This is the stationary body of a 60 mm server fan, 30,000 a year. Outside it is the standard 60 x 60 x 25 with 4.3 mm holes on a 50 mm square.

All depths are from the outlet face. The wheel is 56 mm across, runs at up to 8,000 rpm and fills depths 5.5 to 24. The motor comes on a knurled brass tube of 10 mm that starts at depth 2 and must be held firmly and square. Around the tube there is free room to a radius of 7.5 mm up to depth 8. The motor's driver board, 27 mm across, begins at depth 4. A 6 mm clip on the shaft sits just behind the tube and has to be fitted from the outlet side.

Four wires of 0.8 mm, with a plug already on, leave the board and must get to the outside without touching the wheel or pulling on their joints. Plastics must be V-0.

Barrel, flanges, struts and motor seat are one moulding in PBT-GF30 V0, which is stiff and flame rated. The bore is 57.2 mm at the outlet, so the wheel has 0.6 mm all round. It opens with 0.6° of draft and then flares over the last 8 mm at the inlet. Side slides form the pockets between the flanges.

The tube presses into a 9.94 mm sleeve that grips it over 6 mm. A well 16 across and 2 deep gives access to the clip.

Four struts, 3.4 thick, stay 2.1 mm clear of the wheel. They pass 9 mm off centre, so they slant across the blades' rear edges and a blade doesn't meet a whole strut at once.

One strut is 5 mm wide and has a channel in its back for the wires. The channel's slot opens sideways, so the plug needn't be threaded through. Ribs narrow it to 1.3 mm to grip the 1.6 mm bundle, and hooks in the flanges hold the lead outside.

CAD program (FreeCAD, mm):

```python
"""Fan frame."""

from math import atan2, cos, degrees, radians, sin, tan

import FreeCAD as App
import Part
from FreeCAD import Vector

FAN_W, FAN_T, FAN_CORNER, FAN_HOLES, FAN_HOLE_D = 60, 25, 4, 50, 4.3
FLANGE_T, PANEL_W, COLUMN_R, WALL = 4, 24, 4, 1.5
BORE_R, FLARE_R, FLARE_T, FLAT_W = 28.6, 31.7, 8, 58
DRAFT = 1
BORE_DRAFT = 0.6
HOOK = [(31, 15), (28.4, 15.4), (25, 20.5), (26.7, 21), (28, 22), (28, 18.2), (31, 17.8)]  # the rear flange has the same hook
PIN_MARK, PIN_MARK_D, MARK_T = (20.5, 27.5), 2.8, 0.2
ARROWS = [(7, 0), (10.5, -2), (10.5, -0.7), (15.5, -0.7), (15.5, -2), (14.5, -2), (16.3, -4.5), (18, -2), (17, -2), (17, 0.7), (10.5, 0.7), (10.5, 2)]
STRUT_ANGLE, STRUT_OFF, STRUT_FROM, STRUT_TO, STRUT_W, STRUT_T = 20, 9, 6.3, 28, 2.4, 3.4
LEAD_STRUT_TO, LEAD_STRUT_W, LEAD_W, LEAD_T, LEAD_SLOT, LEAD_TO = 28.5, 5, 2.4, 2.2, 2.8, 32
GRIP_AT, GRIP_W = [24, 27], 1.3  # ribs in the lead's channel squeeze its wires
MOTOR_SEAT_D, MOTOR_SEAT_T, BOSS_D, BOSS_T, WELL_D, ROOT_R = 31, 2, 19, STRUT_T, 16, 0.6
TUBE_D = 10
TUBE_GRIP = 0.06
SLEEVE_TOP = 8
SLOPE, BORE_SLOPE = tan(radians(DRAFT)), tan(radians(BORE_DRAFT))
ORIGIN, Z_AXIS = Vector(0, 0, 0), Vector(0, 0, 1)


def polar(r, angle):
    return Vector(r * cos(radians(angle)), r * sin(radians(angle)), 0)


def polygon_face(points):
    return Part.Face(Part.makePolygon(points + points[:1]))


def revolved(profile):
    """A solid of revolution about Z from (radius, height) points."""
    return polygon_face([Vector(r, 0, z) for r, z in profile]).revolve(ORIGIN, Z_AXIS, 360)


def drafted_block(length, width, height, slope):
    """A block on the XY plane, centred on Z, that narrows upwards, or widens if the slope is negative."""
    x, y, inset = length / 2, width / 2, height * slope
    block = Part.makeWedge(-x, 0, -y, inset - y, inset - x, x, height, y, y - inset, x - inset)
    return block.rotated(ORIGIN, Vector(1, 0, 0), 90)


def fan_bore():
    """The air passage: a drafted throat, and an inlet cone that is cut to a square."""
    throat = FAN_T - FLARE_T
    profile = [(0, 0), (BORE_R, 0), (BORE_R + throat * BORE_SLOPE, throat), (FLARE_R, FAN_T), (0, FAN_T)]
    rear_w = FLAT_W - 2 * FAN_T * BORE_SLOPE
    return revolved(profile).common(drafted_block(rear_w, rear_w, FAN_T, -BORE_SLOPE))


def lead_hooks():
    """The notches in both flanges that hold the lead."""
    corners = [Vector(x, y, 0) for x, y in HOOK]
    up, inset = Vector(0, 0, FLANGE_T), FLANGE_T * SLOPE
    draft = []
    for n, corner in enumerate(corners):
        last_side = corner - corners[n - 1]
        side = corners[(n + 1) % len(corners)] - corner
        inward = Vector(side.y, -side.x, 0).normalize() * inset
        draft.append(polygon_face([corner, corner + up, corner + up + inward]).extrude(side))
        if last_side.cross(side).z > 0:  # the draft runs round an inner corner as a cone
            cone = Part.makeCone(0, inset, FLANGE_T, corner, Z_AXIS, degrees(last_side.getAngle(side)))
            draft.append(cone.rotated(corner, Z_AXIS, degrees(atan2(-last_side.x, last_side.y))))
    hook = polygon_face(corners).extrude(up).cut(draft)
    return hook.fuse(hook.mirror(Vector(0, 0, FAN_T / 2), Z_AXIS))


def lead_channel():
    """The lead's way: sideways into a slot that is open at the motor seat's rim, then along the back of the wide strut to the rear hook."""
    start = Vector(STRUT_OFF, STRUT_OFF, 0)
    grips = [
        Part.makeCylinder(LEAD_W / 2, LEAD_T, Vector(along, STRUT_OFF + side * (GRIP_W + LEAD_W) / 2, 0))
        for along in GRIP_AT
        for side in (-1, 1)
    ]
    return (
        Part.makeBox(LEAD_TO - STRUT_OFF, LEAD_W, LEAD_T, start - Vector(0, LEAD_W / 2, 0))
        .fuse(Part.makeCylinder(LEAD_SLOT / 2, STRUT_T, start))
        .fuse(Part.makeBox(LEAD_SLOT, LEAD_STRUT_W, STRUT_T, start - Vector(LEAD_SLOT / 2, 0, 0)))
        .cut(grips)
        .removeSplitter()
        .rotated(ORIGIN, Z_AXIS, STRUT_ANGLE)
    )


def motor_seat():
    """A disc with a sleeve for the bearing tube, and a well behind it for the shaft's clip."""
    sleeve = TUBE_D / 2 + WALL
    tube = (TUBE_D - TUBE_GRIP) / 2
    boss_foot = (BOSS_D / 2 - MOTOR_SEAT_T * SLOPE, MOTOR_SEAT_T)
    sleeve_foot = (sleeve + (SLEEVE_TOP - BOSS_T) * SLOPE, BOSS_T)
    profile = [
        (WELL_D / 2, 0),
        (MOTOR_SEAT_D / 2, 0),
        (MOTOR_SEAT_D / 2 - MOTOR_SEAT_T * SLOPE, MOTOR_SEAT_T),
        boss_foot,
        (BOSS_D / 2 - BOSS_T * SLOPE, BOSS_T),
        sleeve_foot,
        (sleeve, SLEEVE_TOP),
        (tube, SLEEVE_TOP),
        (tube, MOTOR_SEAT_T),
        (WELL_D / 2, MOTOR_SEAT_T),
    ]
    seat = revolved(profile)
    feet = [  # feet of the sleeve and the boss
        edge
        for edge in seat.Edges
        if edge.isClosed()
        and any(edge.Vertexes[0].Point.isEqual(Vector(r, 0, z), 1e-5) for r, z in (sleeve_foot, boss_foot))
    ]
    return seat.makeFillet(ROOT_R, feet)


half, barrel = FAN_W / 2, BORE_R + WALL

# barrel between two flanges
spool = [(0, 0), (1.5 * half, 0), (1.5 * half, FLANGE_T - half * SLOPE / 2), (FLARE_R, FLANGE_T), (barrel, FLARE_T)]
frame = revolved(spool + [(r, FAN_T - z) for r, z in spool[::-1]])

# side panels and screw columns
panel_root = PANEL_W / 2 + FLANGE_T * SLOPE
panel = polygon_face([
    Vector(half - FLANGE_T, -panel_root, 0),
    Vector(half, -PANEL_W / 2, 0),
    Vector(half, PANEL_W / 2, 0),
    Vector(half - FLANGE_T, panel_root, 0),
]).extrude(Vector(0, 0, FAN_T))
column_start = polar(COLUMN_R, 180 - DRAFT)
column_corner = polar(COLUMN_R / cos(radians(45 + DRAFT)), 225)
column_end = polar(COLUMN_R, 270 + DRAFT)
column_outline = Part.Wire([
    Part.LineSegment(column_start, column_corner).toShape(),
    Part.LineSegment(column_corner, column_end).toShape(),
    Part.Arc(column_end, polar(COLUMN_R, 45), column_start).toShape(),
])
column = (
    Part.Face(column_outline)
    .extrude(Vector(0, 0, FAN_T))
    .translated(Vector(FAN_HOLES / 2, FAN_HOLES / 2, 0))
)
for n in range(4):
    frame = frame.fuse(panel.rotated(ORIGIN, Z_AXIS, 90 * n))
    frame = frame.fuse(column.rotated(ORIGIN, Z_AXIS, 90 * n))
frame = frame.removeSplitter()

block = Part.makeBox(FAN_W, FAN_W, FAN_T, Vector(-half, -half, 0))
upright = [edge for edge in block.Edges if edge.BoundBox.ZLength > FAN_T / 2]
frame = frame.common(block.makeFillet(FAN_CORNER, upright))

frame = frame.cut([
    Part.makeCone(FAN_HOLE_D / 2, FAN_HOLE_D / 2 + FAN_T * BORE_SLOPE, FAN_T, Vector(x, y, 0))
    for x in (-FAN_HOLES / 2, FAN_HOLES / 2)
    for y in (-FAN_HOLES / 2, FAN_HOLES / 2)
])
frame = frame.cut(fan_bore()).cut(lead_hooks()).fuse(motor_seat())

for n, (end, width) in enumerate([(LEAD_STRUT_TO, LEAD_STRUT_W)] + 3 * [(STRUT_TO, STRUT_W)]):
    strut = drafted_block(end - STRUT_FROM, width, STRUT_T, SLOPE)
    strut = strut.translated(Vector((STRUT_FROM + end) / 2, STRUT_OFF, 0))
    frame = frame.fuse(strut.rotated(ORIGIN, Z_AXIS, STRUT_ANGLE + 90 * n))
frame = frame.removeSplitter().cut(lead_channel())

# ejector marks
x, y = PIN_MARK
frame = frame.cut([
    Part.makeCylinder(PIN_MARK_D / 2, MARK_T, Vector(mark_x, mark_y, FAN_T - MARK_T))
    for mark_x, mark_y in [(x, y), (-x, y), (-x, -y), (x, -y), (-y, x), (-y, -x), (y, -x)]
])

# arrows for flow and rotation
frame = frame.cut(polygon_face([Vector(-half, y, z) for z, y in ARROWS]).extrude(Vector(MARK_T, 0, 0)))

result = frame.removeSplitter()
Part.show(result)
```
